Dust and oily splashes must not creep under the terminal box of a servo motor, where the leads leave the body (IP64).

- The box stands metal on metal on a pad of 68 x 50, corner radius 1.
- Round the pad its foot is stepped up by 1.2 mm. The step is about 4 wide, open to the outside, and ends at about 75.7 x 57.7 with corner radii near 5.
- Below lies a flat band, 59 wide.
- Four M4 screws inside the pad pull the box down.
- The body may reach 125 °C, and the joint is opened for repairs.
- 1,200 a year.

The pad fixes the height of the joint, so the screws cannot crush the seal and its thickness alone sets the squeeze. I choose 1.5 mm sheet in the 1.2 mm step, which is 20%.

The sheet is fluorocarbon rubber (FKM), which withstands the oil and about 200 °C; its life on a hot body is to be tested. Nitrile rubber withstands the oil but not the heat: it is good for about 100 °C in lasting use, 25 °C too little here, and would harden and lose its squeeze. A closed flat band is cut from sheet on a steel-rule die, the cheapest tool for this quantity.

The inside is 68 x 50 and locates on the pad, so no glue is needed. The outside is 76 x 58, a band 4 mm wide that covers the whole step. Rubber keeps its volume: squeezed by 0.3 mm, it has to spread by about 1 mm, and the open outer side lets it. The screws lie inside the pad, so the band has no holes.

The part in CadQuery (millimetres):

```python
"""Box gasket."""

import cadquery as cq

GASKET_T = 1.5  # FKM sheet: the body may reach 125 C, too hot for nitrile
FOOT_L, FOOT_W, FOOT_LAND = 76, 58, 4


def box_foot(narrower=0.0):
    """The outline of the foot; narrower, of the pad that stands on the housing inside the gasket."""
    return (
        cq.Sketch()
        .rect(FOOT_L - 2 * narrower, FOOT_W - 2 * narrower)
        .vertices()
        .fillet(5 - narrower)
        .reset()
    )


outside = box_foot()
inside = box_foot(FOOT_LAND)
thickness = GASKET_T

gasket = (
    cq.Workplane("XY")
    .placeSketch(outside)
    .extrude(thickness)
    .cut(cq.Workplane("XY").placeSketch(inside).extrude(thickness))
)

result = gasket
```
